One side of the yoke that carries a small arm's hand, on the driven side.

- Datum: pitch axis and the hand's centre line.
- Drive: a 20 mm horn, its face 18.5 mm from the centre line, with an 8 mm pilot and M3 threads on a 14 mm circle: one forward, the rest at 90° steps.
- Hand-roll servo: 20 mm wide on the centre line, front face 55 mm forward, body 26 mm deep. M2 side holes 36.5 and 47.5 mm forward, 2 and 22 mm from its shaft toward its long end, which is 25 mm from the shaft. Lead socket in this side, 33 mm forward and 12 mm toward that end.
- Roll disc: underside 59.5 mm forward, two tapping screws on this side at 15.5 mm radius, 55° and 103° round from the servo's long end. A 24.5 mm bearing flange lies beneath it.
- Stop: a 100° lug on the turning hub, centred opposite this cheek when the hand is straight, 11.8 mm in radius, 0.5 to 3.1 mm above the servo, must stop 115° each way.
- Load: 1.2 N m drive; 20 N sideways, 96 mm forward.
- 300 a year.

The cheek starts wide at the horn and must end close against a 20 mm servo. A 3 mm arm therefore cranks inward from 18.5 to 10 mm off the centre line. The sideways push is 1.9 N m, or about 48 N along each cheek of a yoke some 40 mm across. A rib 1.2 mm proud stiffens the arm.

Three screws hold the horn. The arm ends 5.5 mm behind the axis, so the fourth thread, at 7 mm, lies outside it.

At the front, the cheek flares into a collar of 18.2 mm radius that takes the disc's two screws and centres the bearing flange. A 30° lug stops the hub: 360 - 100 - 30 leaves 230°, which is 115° each way.

Sintered PA12 makes crank, collar and lug in one piece without a tool, and lying flat it keeps the layers along the arm.

CAD program (CadQuery, mm):

```python
"""Horn cheek."""

import math
import cadquery as cq

J6_FACE = 55
RUN_GAP = 0.5
FIT, SERVO_FIT = 0.1, 0.2  # play on each side of a pilot, and over the front face of the servo
CLEAR = {2: 2.4, 3: 3.4}
HEAD_ROOM = {2: 4.4}
TAPPING_PILOT = 1.7
HAND_TAIL, HAND_WIDTH, HAND_DEPTH = 25, 20, 26
HAND_SIDE_X, HAND_SIDE_Z = (2, 22), (-7.5, -18.5)
SOCKET_X = 12
SOCKET_IN = 4
HORN_PCD = 14
PILOT_D = 8
EDGE = 0.3
HORN_GRIP = 5  # depth cut for a horn screw's hole, right through the 3 mm arm
YOKE_IN, YOKE_T, HAND_WALL, HEAD_SUNK = 18.5, 3, 3, 1.4
HAND_W = HAND_WIDTH / 2 + HAND_WALL
YOKE_UNDER, YOKE_HEEL = 29.5, 26.5
YOKE_SIDE = [(-1.5, 46), (-1.5, J6_FACE), (YOKE_UNDER, J6_FACE), (YOKE_UNDER, YOKE_HEEL), (16, YOKE_HEEL)]
HORN_ARM = [(10.5, 13), (10.5, -5.5), (-10.5, -5.5), (-10.5, 23), (-6.5, 33)]
HORN_RIB = [(3.4, 4), (3.6, 9), (5.5, 21), (1, 21), (1, 25.5), (10, 25.5), (6.4, 4)]
HAND_FLANGE = (24.5, 0.8)
HAND_BEARING_Z = 3.7
HAND_SHOULDER = 18.5
HAND_STOP_TOP = HAND_BEARING_Z - RUN_GAP
CHEEK_LUG = 30
ROLL_DISC_Z = J6_FACE + HAND_BEARING_Z + HAND_FLANGE[1]
DISC_SCREW_R = 15.5
DISC_SCREW_ANGLES = (55, 103)
COLLAR_R, COLLAR_RIM, COLLAR_START, COLLAR_ARC = 18.2, 6, 46, 74


def polar(radius, angle):
    return radius * math.cos(math.radians(angle)), radius * math.sin(math.radians(angle))


def bore(d, depth, lead):
    """A cutter for a hole down from the origin, with a chamfered mouth."""
    points = [(0, 0), (d / 2 + lead, 0), (d / 2, -lead), (d / 2, -depth), (0, -depth)]
    return cq.Workplane("XZ").polyline(points).close().revolve(360, (0, 0, 0), (0, 1, 0))


def turned(points, middle, angle):
    """An outline of (radius, z) turned about z as a sector."""
    return (
        cq.Workplane("XZ")
        .polyline(points)
        .close()
        .revolve(angle, (0, 0, 0), (0, 1, 0))
        .rotate((0, 0, 0), (0, 0, 1), middle - angle / 2)
    )


def cheek_collar():
    """A cheek flares out behind the roll disc; the flange of the hand-roll bearing is its pilot."""
    inner, seat, rim = HAND_WIDTH / 2, HAND_FLANGE[0] / 2 + FIT, ROLL_DISC_Z - COLLAR_RIM
    floor = J6_FACE + SERVO_FIT
    points = [
        (inner, COLLAR_START),
        (HAND_W - FIT, COLLAR_START),
        (COLLAR_R, rim),
        (COLLAR_R, ROLL_DISC_Z),
        (seat + EDGE, ROLL_DISC_Z),
        (seat, ROLL_DISC_Z - EDGE),
        (seat, floor),
        (inner, floor),
    ]
    servo = (
        cq.Workplane("XY", origin=(0, 0, COLLAR_START))
        .rect(2 * COLLAR_R, HAND_WIDTH)
        .extrude(floor - COLLAR_START)
    )
    return turned(points, -sum(DISC_SCREW_ANGLES) / 2, COLLAR_ARC).cut(servo)


def yoke_cheek():
    """An arm at the pitch axis, cranked in to the side of the hand-roll servo, and half a floor across its long end."""
    outer, inner = YOKE_IN + YOKE_T, HAND_WIDTH / 2
    nose = HORN_ARM[1][1]
    plan = [
        (-YOKE_IN, nose),
        (-outer, nose),
        (-outer, YOKE_HEEL - 1),
        (-HAND_W, 35.5),
        (-HAND_W, J6_FACE),
        (-inner, J6_FACE),
        (-inner, 28),
        (-YOKE_IN, 23.5),
    ]
    relief = (
        cq.Workplane("XY", origin=(0, 0, nose))
        .polyline([(11, -outer), (22, -HAND_W), (YOKE_UNDER, -HAND_W), (YOKE_UNDER, -outer)])
        .close()
        .extrude(J6_FACE - nose)
    )
    floor = cq.Workplane("XY").box(
        YOKE_UNDER - HAND_TAIL - FIT, inner - FIT, HAND_DEPTH, centered=False
    ).translate((HAND_TAIL + FIT, -inner, J6_FACE - HAND_DEPTH))
    outline = (
        cq.Sketch()
        .polygon([*YOKE_SIDE, *HORN_ARM, YOKE_SIDE[0]])
        .vertices(cq.selectors.BoxSelector((-11, 20, -1), (30, 60, 1)))
        .fillet(2.5)
        .reset()
        .vertices(cq.selectors.NearestToPointSelector((*HORN_ARM[0], 0)))
        .fillet(25)
        .reset()
        .vertices("<Y")
        .fillet(7)
        .reset()
    )
    cheek = (
        cq.Workplane("YZ")
        .polyline(plan)
        .close()
        .extrude(YOKE_UNDER, both=True)
        .cut(relief)
        .union(floor)
        .intersect(cq.Workplane("XZ").placeSketch(outline).extrude(outer))
        .union(cheek_collar())
    )
    for angle in DISC_SCREW_ANGLES:
        x, y = polar(DISC_SCREW_R, -angle)
        cheek = cheek.cut(bore(TAPPING_PILOT, COLLAR_RIM, EDGE).translate((x, y, ROLL_DISC_Z)))

    # A clearance hole under each screw's head, and a counterbore over it
    seats = cq.Workplane("XZ", origin=(0, HEAD_SUNK - HAND_W, 0)).pushPoints(
        [(x, J6_FACE + z) for x in HAND_SIDE_X for z in HAND_SIDE_Z]
    )
    return cheek.cut(seats.circle(CLEAR[2] / 2).extrude(-HAND_WALL)).cut(
        seats.circle(HEAD_ROOM[2] / 2).extrude(2 * HAND_WALL, combine=False)
    )


socket = J6_FACE - HAND_DEPTH + SOCKET_IN
horn_face = cq.Workplane("XZ", origin=(0, -YOKE_IN, 0))

# stiffening rib
rib_outline = cq.Sketch().polygon([*HORN_RIB, HORN_RIB[0]]).vertices().fillet(0.8).reset()
rib = horn_face.placeSketch(rib_outline).extrude(YOKE_T + 1.2, combine=False)

pilot = (
    bore(PILOT_D + 2 * FIT, YOKE_T, EDGE)
    .rotate((0, 0, 0), (1, 0, 0), -90)
    .translate((0, -YOKE_IN, 0))
)
horn_screws = (
    horn_face.pushPoints([(HORN_PCD / 2, 0), (0, HORN_PCD / 2), (-HORN_PCD / 2, 0)])
    .circle(CLEAR[3] / 2)
    .extrude(HORN_GRIP, combine=False)
)

# stop lug of the hand's roll
lug_in, lug_z, lug_top = HAND_SHOULDER / 2 + RUN_GAP, J6_FACE + SERVO_FIT, J6_FACE + HAND_STOP_TOP
lug = turned([(lug_in, lug_z), (HAND_W, lug_z), (HAND_W, lug_top), (lug_in, lug_top)], -90, CHEEK_LUG)

# Channel for the lead of the near socket
channel = (
    cq.Workplane("YZ", origin=(SOCKET_X - 4.5, 0, 0))
    .polyline([(-9, socket + 2.5), (-11, socket + 1.5), (-14, socket - 2), (-14, 24), (-9, 24)])
    .close()
    .extrude(9)
)

result = yoke_cheek().union(rib).cut(pilot).cut(horn_screws).union(lug).cut(channel)
```
